Each clamp on our welding table has an upright on which its arm slides and locks. Please design that upright.

Heights are from the table's surface. The clamp's foot ends at 17 mm in a stub that will be made to your section. The arm's eye is 11 mm high, with an opening of 13.8 x 6.8 mm and 2.15 mm corner radii; the longer side points toward the work. The arm's underside must be able to rise to 129 mm so that the clamp takes tall work. A spring pin, 2 mm in diameter and 8 mm long, goes across the thickness near the top to keep the arm on.

When someone tightens hard, the work pushes the arm up with 1.5 kN, 68 mm from the upright's centre. The arm then cocks and grips the two narrow edges. Nothing may bend permanently. Expect spatter and daily handling; 12,000 are needed yearly.

Bending decides this part. The load gives 1.5 kN x 68 mm = 102 N m all the way up to the arm, and the eye leaves room for only 13.5 x 6.5 mm. The section modulus is 176 mm³, so the rail sees 580 MPa, plus 19 in tension. Mild steel would bend, so it is 42CrMo4, hardened to yield at about 1,050 MPa. Hardness also helps the edges, which take 102 N m / 11 mm = 9.3 kN from the cocked eye.

The section is constant, so it is drawn as bar and sawn to 140 mm. The butt weld to the foot's stub carries the full 102 N m too, so it must go right through the section, and rail and foot are hardened together only after welding. Welded once hard, the steel beside the seam would soften or crack. Corners have a 2 mm radius, and each broad face has a shallow flute. The rail ends at 157 mm.

The pin's hole is 4 mm below that. A hardened end can't be staked over, so the pin does the job, standing 0.75 mm out from each broad face. The arm's underside can rise to 141 mm. Zinc plating resists rust.

CAD program (OpenSCAD, mm):

```openscad
// Clamp rail.

$fn = 96;

RAIL_W = 13.5;
RAIL_T = 6.5;
RAIL_R = 2;
RAIL_TOP = 157;
FLUTE_W = 6;
FLUTE_DEPTH = 0.5;
PIN_D = 2;
PIN_L = 8;
PIN_Z = RAIL_TOP - 4;
SHOE_T = 5;
SEAT_H = 2;
WELD_STUB = 10;  // of the rail's section, so that the butt weld joins like sections away from the seat
RAIL_FROM = SHOE_T + SEAT_H + WELD_STUB;
eps = 0.01;

module flute() {
    y = RAIL_T / 2;
    floor_x = FLUTE_W / 2 - 2 * FLUTE_DEPTH;
    polygon([
        [FLUTE_W / 2, y + eps],
        [-FLUTE_W / 2, y + eps],
        [-FLUTE_W / 2, y],
        [-floor_x, y - FLUTE_DEPTH],
        [floor_x, y - FLUTE_DEPTH],
        [FLUTE_W / 2, y]
    ]);
}

// The drawn section, fluted on both faces.
module rail_outline() {
    difference() {
        offset(r = RAIL_R)
            square([RAIL_W - 2 * RAIL_R, RAIL_T - 2 * RAIL_R], center = true);
        for (a = [0, 180])
            rotate(a) flute();
    }
}

module rail() {
    difference() {
        translate([0, 0, RAIL_FROM])
            linear_extrude(height = RAIL_TOP - RAIL_FROM)
                rail_outline();
        translate([0, -PIN_L / 2, PIN_Z])
            rotate([-90, 0, 0])
                cylinder(d = PIN_D, h = PIN_L);
    }
}

rail();
```
